- The face of a chiller: controls, level display and drain. 1,500 a year.
- Datum: centreline at floor level, seen from the front; (right, up), depth forward from a steel wall, mm.
- Wall screws, M4, from behind: (±120, 85), (±120, 409).
- Flush with a hood 280 wide, from 33 to 424 up.
- Controller board, 126 × 106, centred at (58, 347), front face at depth 17. From its centre: screws (±56, −24) and (±56, 45); 14 mm keys (±36, 3), (±16, 3), (36, −16); display 86 × 21 at (0, 25); sockets 35 × 17 at (±41, −40.5). A foil 116.4 wide, its top edge 48.2 above the centre, covers keys and display; a push-in flap, 120 × 19 at (0, −40.5), covers the sockets.
- Snap-in switch, 22 × 30, for a 3 mm panel: (95, 127).
- Screwdriver access at (0, 127), to a thermal cut-out whose 6 mm spindle ends at depth 29.
- Water stubs with 19 mm collars: (−84, 114), (−84, 140).
- Sight glass, 12 mm, at −84, depth 14, from 178 to 420 up; vented at its top.
- Mains wiring behind.

So many openings and mounts on one face favour a single moulding over folded sheet with added brackets. PC-ABS V0 is tough and flame-retardant, which the mains wiring behind it asks for.

The shell is 30 mm deep with 3 mm walls, which also suits the snap-in switch. Its inner corners are rounded by 1.5 mm, and the front edge is bevelled 2.7 mm over 12 mm.

Four 9 mm bosses reach back to the wall and take threaded inserts set in hot. Four 6.5 mm bosses hold the board at depth 17. The keys pass 15 mm holes, with 0.5 mm all round. A raised rim 1.5 mm high frames the foil at its top and sides and protects its edge there; below, it leaves room for the socket flap.

The sight glass shows through a slot of 20 × 218 mm, 4 mm clear on each side. Cheeks 22 mm deep flank it, so the eye sees glass and not wiring. A 9 mm hole above the glass is drilled after moulding, because it runs across the mould's opening direction.

CAD program (FreeCAD, mm):

```python
"""Front cover."""

import FreeCAD as App
import Part
from FreeCAD import Vector
from math import radians, sqrt, tan

WIDTH, DEPTH, HEIGHT, CASE_Z = 280, 490, 424, 33
WALL_Y = 460
COVER_D, COVER_WALL, BEVEL = DEPTH - WALL_Y, 3, (3, 12)
COVER_IN = COVER_D - COVER_WALL
COVER_SCREWS = [(u, v) for u in (-120, 120) for v in (85, 409)]
GLASS_U = -84
GLASS_W = 14
GLASS_Z = 178
GLASS_BORE = 9
SLOT_W, SLOT_H = 20, 218
OVERFLOW_Z = 140
DRAIN_Z = 114
NOZZLES = [(GLASS_U, OVERFLOW_Z), (GLASS_U, DRAIN_Z)]
COLLAR_NECK = 19
CONTROL = (58, 347)
CONTROL_W = 120
CONTROL_H = 100
FLAP_H = 19
KEYS, KEY_D = [(-36, 3), (-16, 3), (16, 3), (36, 3), (36, -16)], 14
SCREEN_V = 25
SCREEN = (86, 21)
SOCKETS, SOCKET = [(-41, -40.5), (41, -40.5)], (35, 17)  # USB and RS232 under the flap; a D-sub 9 hood of 33 x 16 goes in
BOARD_W = 17
BOARD_SCREWS = [(u, v) for u in (-56, 56) for v in (-24, 45)]
SWITCH = (95, 127)
SWITCH_CUT = (22, 30)
CUTOUT = (0, 127)


def rod(d, place, z0, z1, draft=0):
    """A round from z0 to z1 that is d across at z0 and narrows from there by its draft."""
    base = Vector(*place, z0)
    if draft:
        return Part.makeCone(d / 2, d / 2 - (z1 - z0) * tan(radians(draft)), z1 - z0, base)
    return Part.makeCylinder(d / 2, z1 - z0, base)


def block(size, place, z0, z1):
    corner = Vector(place[0] - size[0] / 2, place[1] - size[1] / 2, z0)
    return Part.makeBox(size[0], size[1], z1 - z0, corner)


def level(part, z):
    """The edges at height z."""
    return [e for e in part.Edges if abs(e.CenterOfMass.z - z) < 0.01]


def on_control(places):
    return [(CONTROL[0] + u, CONTROL[1] + v) for u, v in places]


def rounded_outline(inset, z, r=2):
    left, right = inset - WIDTH / 2, WIDTH / 2 - inset
    low, top = CASE_Z + inset, HEIGHT - inset
    m = r * (1 - sqrt(0.5))
    curves = [
        Part.LineSegment(Vector(left + r, low, z), Vector(right - r, low, z)),
        Part.Arc(Vector(right - r, low, z), Vector(right - m, low + m, z), Vector(right, low + r, z)),
        Part.LineSegment(Vector(right, low + r, z), Vector(right, top - r, z)),
        Part.Arc(Vector(right, top - r, z), Vector(right - m, top - m, z), Vector(right - r, top, z)),
        Part.LineSegment(Vector(right - r, top, z), Vector(left + r, top, z)),
        Part.Arc(Vector(left + r, top, z), Vector(left + m, top - m, z), Vector(left, top - r, z)),
        Part.LineSegment(Vector(left, top - r, z), Vector(left, low + r, z)),
        Part.Arc(Vector(left, low + r, z), Vector(left + m, low + m, z), Vector(left + r, low, z)),
    ]
    return Part.Wire([c.toShape() for c in curves])


def rectangle(w, h, place, z):
    x, y = place
    corners = [(-w / 2, -h / 2), (w / 2, -h / 2), (w / 2, h / 2), (-w / 2, h / 2), (-w / 2, -h / 2)]
    return Part.makePolygon([Vector(x + u, y + v, z) for u, v in corners])


shells = []
for wall in (0, COVER_WALL):
    sections = ((0, wall), (COVER_D - BEVEL[1], wall + 0.3), (COVER_D - wall, BEVEL[0] + 0.75 * wall))
    shells.append(Part.makeLoft([rounded_outline(inset, w) for w, inset in sections], True, True))
cover = shells[0].cut(shells[1])
cover = cover.makeFillet(COVER_WALL / 2, level(cover, COVER_IN))

# rim round the key foil
u, low, top = CONTROL_W / 2, FLAP_H - CONTROL_H / 2 + 0.3, CONTROL_H / 2
points = [
    (-u, low), (1.5 - u, low), (1.5 - u, top - 1.5), (u - 1.5, top - 1.5),
    (u - 1.5, low), (u, low), (u, top), (-u, top), (-u, low),
]
rim = Part.makePolygon([Vector(x, y, COVER_D) for x, y in on_control(points)])
cover = cover.fuse(Part.Face(rim).extrude(Vector(0, 0, 1.5)))

# cheeks beside the sight glass
slot = (GLASS_U, GLASS_Z + SLOT_H / 2)
narrowing = 2 * 22 * tan(radians(1))
cheeks = []
for x in (GLASS_U - (SLOT_W + 1.8) / 2, GLASS_U + (SLOT_W + 1.8) / 2):
    foot = rectangle(1.8, SLOT_H, (x, slot[1]), COVER_IN)
    tip = rectangle(1.8 - narrowing, SLOT_H - narrowing, (x, slot[1]), COVER_IN - 22)
    cheeks.append(Part.makeLoft([foot, tip], True, True))
cover = cover.multiFuse(cheeks).removeSplitter()
feet = [
    e for e in level(cover, COVER_IN)
    if abs(abs(e.CenterOfMass.x - GLASS_U) - (SLOT_W / 2 + 1.8)) < 0.01 and abs(e.Length - SLOT_H) < 0.01
]
cover = cover.makeFillet(COVER_WALL / 4, feet)

bosses = [rod(9, p, 0, COVER_IN, draft=-0.7) for p in COVER_SCREWS]
bosses += [rod(6.5, p, BOARD_W, COVER_IN, draft=-1) for p in on_control(BOARD_SCREWS)]
cover = cover.multiFuse(bosses).removeSplitter()

cuts = [block((SLOT_W, SLOT_H), slot, COVER_IN, COVER_D)]
for p in COVER_SCREWS:
    cuts.append(rod(5, p, 0, 8))
    cuts.append(rod(5, p, 8, COVER_IN, draft=0.7))
cuts.append(block(SWITCH_CUT, SWITCH, COVER_IN, COVER_D))
cuts += [rod(2.3, p, BOARD_W, COVER_IN) for p in on_control(BOARD_SCREWS)]
cuts += [rod(KEY_D + 1, p, COVER_IN, COVER_D) for p in on_control(KEYS)]
cuts += [block(SCREEN, p, COVER_IN, COVER_D) for p in on_control([(0, SCREEN_V)])]
cuts += [block(SOCKET, p, COVER_IN, COVER_D) for p in on_control(SOCKETS)]
cuts += [rod(COLLAR_NECK, p, COVER_IN, COVER_D) for p in NOZZLES]
cuts.append(rod(8, CUTOUT, COVER_IN, COVER_D))  # a screwdriver sets and resets the cut-out
cuts.append(Part.makeCylinder(GLASS_BORE / 2, 10, Vector(GLASS_U, HEIGHT - 5, GLASS_W), Vector(0, 1, 0)))
cover = cover.cut(cuts)

result = cover.removeSplitter()
Part.show(result)
```
